A thin sensor rail runs above the lid of an inspection robot, and a small stereo camera on it must not tremble. Design a support for the rail close to the camera.

The rail is 4 mm stainless sheet. Here only a middle strip 40 wide is left between two long slots. Its underside is 74 above the flat lid. The nearest supports are 110 behind your part and about 250 ahead; the camera's clip is screwed to the strip 40 ahead, and the camera sits just beyond. The strip has two 5.5 holes, 20 apart across the robot.

The lid is a flameproof cover, so don't put holes in it. The rail must lift off with everything on it. Loads are the camera's 72 g and a hand leaning on the rail. Wet, dusty air. Ten a year.

With no holes allowed in the lid, the prop hangs on the rail and only stands on the lid. It then lifts off with the rail and leaves the lid untouched.

A solid block is enough. It is sawn from 50 x 25 flat bar in 6061-T6, cut to 73.5 long, so the saw does all the sizing and the bar's own faces stay as they are. Aluminium keeps it to about 250 g and doesn't rust where it stands on the wet lid.

The 50 side lies across the robot. It carries the full 40 of the strip and gives the block a broad foot against rocking.

Two M5 threads, 20 apart and 10 deep, take screws from above through the rail. The prop resists only downward load; the rail's own supports hold it down.

The block is 0.5 shorter than the space under the rail, because the saw errs by a few tenths. Sawn to the full 74, it could come out short, hang clear of the lid and not steady the camera, or come out long and strain the rail. So, with the rail screwed down, stand the block in its place, measure the gap above it and fill that with stainless shim between block and rail. The shim has holes for the two screws, which hold it.

CAD program (CadQuery, mm):

```python
"""Rail prop. z = 0 is its top, with the shim between it and the rail, and the lid lies at z = -73.5; x runs across the robot."""

import cadquery as cq

FLANGE_T = 11.5
LID_T = 16.5
BOX_HIGH = 600
LID_Z = BOX_HIGH + FLANGE_T
LID_TOP = LID_Z + LID_T
RAIL_Z = 702
PROP = (50, 25)
SHIM_ROOM = 0.5  # between block and rail, for the shim that takes up the saw's error
PROP_SCREWS = [(-10, 0), (10, 0)]
PITCH = {3: 0.5, 4: 0.7, 5: 0.8, 6: 1, 8: 1.25, 10: 1.5, 12: 1.75, 16: 2}


def tapped_hole(d, depth, run_out=2):
    """A blind tapped hole down from z = 0, with the drill's run-out and point below the thread."""
    core, bottom = round(d - PITCH[d], 1), depth + run_out * PITCH[d]
    return (
        cq.Workplane("XZ")
        .polyline([
            (0, 0),
            (d / 2, 0),
            (d / 2, -depth),
            (core / 2, -depth),
            (core / 2, -bottom),
            (0, -bottom - 0.3 * core),
        ])
        .close()
        .revolve(360, (0, 0, 0), (0, 1, 0))
    )


prop = cq.Workplane("XY").rect(*PROP).extrude(-(RAIL_Z - LID_TOP - SHIM_ROOM))
for x, y in PROP_SCREWS:
    prop = prop.cut(tapped_hole(5, 10).translate((x, y, 0)))

result = prop
```
